Rain must stay out of the motor controller's bay on each arm of a drone, at the joint between an aluminium housing and its flat cover. The housing's rim is 108 mm outside with a wall of 2.2 mm; four bosses of 9 mm stand at 33 mm by 35.5 mm either side of the centre, and blend into the wall with 6.5 mm radii. An M3 screw enters each boss and is the only thing that presses the joint. The cover is 1.5 mm thick between its cooling fins and has none past 37 mm from the centre in the 35.5 mm direction; it carries the controller's heat and may reach 80 °C. The joint is opened for service and closed again. The aircraft made in a year need 900 of these seals.

Only four small screws press this joint, and the cover between them is thin, so the seal has to be soft and narrow. I cut it from soft closed-cell EPDM sponge, 1 mm thick, which stands rain and 80 °C. Solid EPDM is too stiff here: squeezed by 15%, to 0.85 mm, even a soft sheet, of 40 Shore A, pushes back with about 0.5 MPa, or 1.1 N on each millimetre of the 2.2 mm ring. Between two screws 66 mm apart, that bows the 18 mm of bare cover outside them by 0.15 mm if its ends are held stiffly and by 0.77 mm if they are free, so the rubber there is hardly pressed and rain can pass.

The sponge is squeezed to 0.7 mm. At about 0.06 MPa it bows the cover by only 0.02 to 0.09 mm, out of a squeeze of 0.3 mm. Nothing but the seal stops the screws, so each is turned 0.6 of a turn past first touch. The sponge loads a screw with only about 15 N, too little to keep it from shaking loose under the motor, so medium threadlocker holds it there and still lets it out for service.

The outline copies the housing's end face: a ring 2.2 mm wide, 108 mm outside, that widens round the four bosses. No rubber hangs into the bay, and all of it is backed by metal. The 3.4 mm holes let the M3 screws through and locate the ring, which would otherwise be too limp to place.

Die cutting suits a flat part at 900 a year, and a steel-rule die is cheap. The seal is not bonded, so it can be replaced when the cover is off.

The part in CadQuery (millimetres):

```python
"""Seat gasket."""

import math
import cadquery as cq

SIDES = (1, -1)
CLEAR = {2.2: 2.5, 2.5: 2.9, 3: 3.4, 4: 4.5, 5: 5.5, 6: 6.6, 10: 11}
SEAT_D = 108
SEAT_WALL = 2.2
SEAT_FILLET = 6.5
FIN_PITCH = 5.5
COVER_SCREWS = [(a * 6 * FIN_PITCH, b * 35.5) for a in SIDES for b in SIDES]
GASKET_T = 1  # soft closed-cell EPDM sponge, squeezed to 0.7 by 0.6 of a turn of each screw past first touch

BOSS_R = 4.5


def polar(r, angle):
    return (r * math.cos(angle), r * math.sin(angle))


def seat_pocket():
    wall_r = SEAT_D / 2 - SEAT_WALL
    screw_r = math.hypot(*COVER_SCREWS[0])
    angles = sorted(math.atan2(y, x) for x, y in COVER_SCREWS)

    # each fillet touches the wall from inside and the boss from outside
    center_r = wall_r - SEAT_FILLET
    reach = BOSS_R + SEAT_FILLET
    wall_a = math.acos((screw_r**2 + center_r**2 - reach**2) / (2 * screw_r * center_r))
    x, y = polar(center_r, wall_a)
    x = screw_r + (x - screw_r) * BOSS_R / reach
    y = y * BOSS_R / reach
    boss_r, boss_a = math.hypot(x, y), math.atan2(y, x)

    pocket = cq.Workplane("XY").moveTo(*polar(wall_r, angles[-1] + wall_a))
    for a, middle in zip(angles, (math.pi, -math.pi / 2, 0, math.pi / 2)):
        pocket = (
            pocket.threePointArc(polar(wall_r, middle), polar(wall_r, a - wall_a))
            .tangentArcPoint(polar(boss_r, a - boss_a), relative=False)
            .threePointArc(polar(screw_r - BOSS_R, a), polar(boss_r, a + boss_a))
            .tangentArcPoint(polar(wall_r, a + wall_a), relative=False)
        )
    return pocket.close().extrude(GASKET_T)


pocket = seat_pocket()
gasket = (
    cq.Workplane("XY")
    .circle(SEAT_D / 2)
    .pushPoints(COVER_SCREWS)
    .circle(CLEAR[3] / 2)
    .extrude(GASKET_T)
    .cut(pocket)
)

result = gasket
```
